- Shields a safety laser scanner from above, where it stands out of the leading face of a driverless pallet vehicle.
- Datum: outer face of the 1.9 mm skin, and top of the floor plate.
- Scanner: 80 x 80 mm body centred 20 mm ahead of the skin, 95 mm high. It looks out level, ahead and to both sides, so nothing may stand beside it.
- The floor plate's nose below it reaches 70 mm out and is 180 mm wide, with 45 mm corner radii.
- Behind the skin, a fixed sheet roof has its underside at 108.3 mm. The skin's notch is 194 mm wide.
- Knocks and boots: 500 N down at the tip.
- People pass close by. 50 a year.

The scanner needs a clear view all round, so the shield is a cantilevered plate without side supports. It is 4.76 mm S235, laser cut.

It repeats the outline of the nose below, 180 mm wide with 45 mm corners, so neither plate catches an obstacle before the other. It reaches 70 mm out, 10 mm past the scanner's body.

The plate runs 30 mm back from the skin's outer face and is welded under the roof. That leaves 8.6 mm above the scanner. With 500 N at the tip, the moment at the skin is 35 N m, about 51 MPa in the plate.

The piece is small enough to tumble, which takes the sharpness off its edges before welding and powder coating.

The model, in FreeCAD:

```python
"""Scanner brow. Laps under the fixed sheet roof.
The skin's outer face is at x = LENGTH / 2; z = 0 is the brow's top, 108.3 above the top of the floor plate."""

import math

import FreeCAD as App
import Part
from FreeCAD import Vector

PLATE = 4.76
LENGTH = 1400
NOSE_OUT = 70
NOSE_W = 180
NOSE_R = 45
NOSE_LAP = 30


def nose():
    """The outline of the scanner's shelf and brow."""
    x0 = LENGTH / 2 - NOSE_LAP
    x1 = LENGTH / 2 + NOSE_OUT
    y = NOSE_W / 2
    xc = x1 - NOSE_R
    yc = y - NOSE_R
    d = NOSE_R * math.sqrt(0.5)
    edges = [
        Part.LineSegment(Vector(x0, -y, 0), Vector(xc, -y, 0)).toShape(),
        Part.Arc(Vector(xc, -y, 0), Vector(xc + d, -yc - d, 0), Vector(x1, -yc, 0)).toShape(),
        Part.LineSegment(Vector(x1, -yc, 0), Vector(x1, yc, 0)).toShape(),
        Part.Arc(Vector(x1, yc, 0), Vector(xc + d, yc + d, 0), Vector(xc, y, 0)).toShape(),
        Part.LineSegment(Vector(xc, y, 0), Vector(x0, y, 0)).toShape(),
        Part.LineSegment(Vector(x0, y, 0), Vector(x0, -y, 0)).toShape(),
    ]
    return Part.Face(Part.Wire(edges))


brow = nose().extrude(Vector(0, 0, -PLATE))

result = brow
Part.show(result)
```
